Behind a robot's screen the back cover has a service opening, and this part closes it flush. The recess is 231 x 341 mm and 3 mm deep with 14.5 mm corners, and its floor is a ledge round an opening of 194 x 304 mm. From its middle, screw bosses for 4.2 mm tapping screws stand at (±106, ±140). The part also carries a 60 mm fan of 41 g on its inner side, centred 105 mm above the middle, with fixing holes on a 50 mm square. Air has to pass over the electronics along the height of the opening, and children's fingers must stay out. It is used indoors; 1,000 are needed a year.

A recess with a flat floor asks for a flat lid, so there is no reason for a mould. The hatch is routed from 3 mm ABS sheet, the recess's own depth, and matches the moulded cover round it. A 3 mm cutter passes all its slots and holes. A laser would melt and brown the edges, and ABS gives off fumes with hydrogen cyanide under it. At 230 x 340 mm it has 0.5 mm of gap all round.

Seven slots over the fan follow its circle. Fourteen more, each 60 x 4 mm, lie 105 mm below the middle, so air crosses nearly the whole opening. They give about 3,300 mm2 against 1,230 mm2 at the fan, so the lower end does not throttle it. All slots are 4 mm wide, too narrow for a child's finger.

Four 4.8 mm holes take the lid's screws, and four of 5.2 mm take screws that cut into the fan's own holes from outside.

The model, in build123d:

```python
"""Hatch."""

import math
from build123d import *

WALL = 3  # the sheet's thickness, equal to the recess's depth
HATCH_W = 230
HATCH_H = 340
HATCH_SCREWS = [(x * (HATCH_W / 2 - 9), y * (HATCH_H / 2 - 30)) for x in (-1, 1) for y in (-1, 1)]
FAN_Y = 105
FAN_PITCH = 50


def grid(across, along):
    return [(x * across / 2, y * along / 2) for x in (-1, 1) for y in (-1, 1)]


def circles(places, d):
    """Discs of one diameter at the given places."""
    return [Pos(p[0], p[1]) * Face(Wire.make_circle(d / 2)) for p in places]


def shifted(places, x=0, y=0):
    return [(p[0] + x, p[1] + y) for p in places]


with BuildPart() as hatch:
    with BuildSketch():
        RectangleRounded(HATCH_W, HATCH_H, 14)
        add(circles(HATCH_SCREWS, 4.8) + circles(shifted(grid(FAN_PITCH, FAN_PITCH), y=FAN_Y), 5.2), mode=Mode.SUBTRACT)
        for k in range(-3, 4):
            with Locations((0, FAN_Y + 8 * k)):
                SlotOverall(2 * math.sqrt(28**2 - (8 * k) ** 2), 4, mode=Mode.SUBTRACT)
        with Locations((0, -FAN_Y)):
            with GridLocations(70, 9, 2, 7):
                SlotOverall(60, 4, mode=Mode.SUBTRACT)
    extrude(amount=-WALL)

result = hatch.part
```
